Two supports carry a robot's sensor head, one on each side, and both should be the same part. They stand on the shoulder beam's flat top and hold a plate whose underside must be 37 mm above it.

From the robot's middle, the screws are M5, at 58 to the side and 22 ahead of and behind the shoulder axis. They come down through the plate into threads in the beam. A lifting eye beside each support reaches in to 70 from the middle.

The head weighs a little over 1 kg, its lidar must stay level and steady while the robot drives, and someone will knock against it now and then: allow 100 N sideways, 77 above the beam. Four are made in a year.

Steadiness calls for a solid spacer with broad feet, not for strength. The 100 N knock gives 7.7 N m, which the two posts, 116 apart, take as 66 N up and down.

Each post is a block 16 by 60 by 37, milled from 6061-T6 and left bare. Both 5.5 mm screw holes run through its full height, so the long screws clamp plate, post and beam in one stack and the post needs no threads.

The holes have 5.25 mm of metal on every side. A window 28 wide and 21 high between them takes out the middle, which carries little, and leaves 8 mm at top and bottom. The outer face lies at 66 from the robot's middle, 4 mm clear of the lifting eye. The post is symmetrical, so it fits either side.

The model, in CadQuery:

```python
"""Head post."""

import cadquery as cq

HEAD_POST = (50, 66, 37)
HEAD_SCREWS = (58, 22)
CLEARANCE = {3: 3.4, 4: 4.5, 5: 5.5, 6: 6.6, 8: 9}

POST_HOLES = [(HEAD_SCREWS[0], s * HEAD_SCREWS[1]) for s in (-1, 1)]

x0, x1, height = HEAD_POST

window = (
    cq.Workplane("YZ", origin=(0, 0, height / 2))
    .rect(28, height - 16)
    .extrude(80)
    .edges("|X")
    .fillet(6)
)

part = (
    cq.Workplane("XY")
    .center((x0 + x1) / 2, 0)
    .rect(x1 - x0, 60)
    .extrude(height)
    .edges("|Z")
    .fillet(4)
    .cut(window)
)

screw_holes = (
    cq.Workplane("XY")
    .pushPoints(POST_HOLES)
    .circle(CLEARANCE[5] / 2)
    .extrude(height)
)

result = part.cut(screw_holes)
```
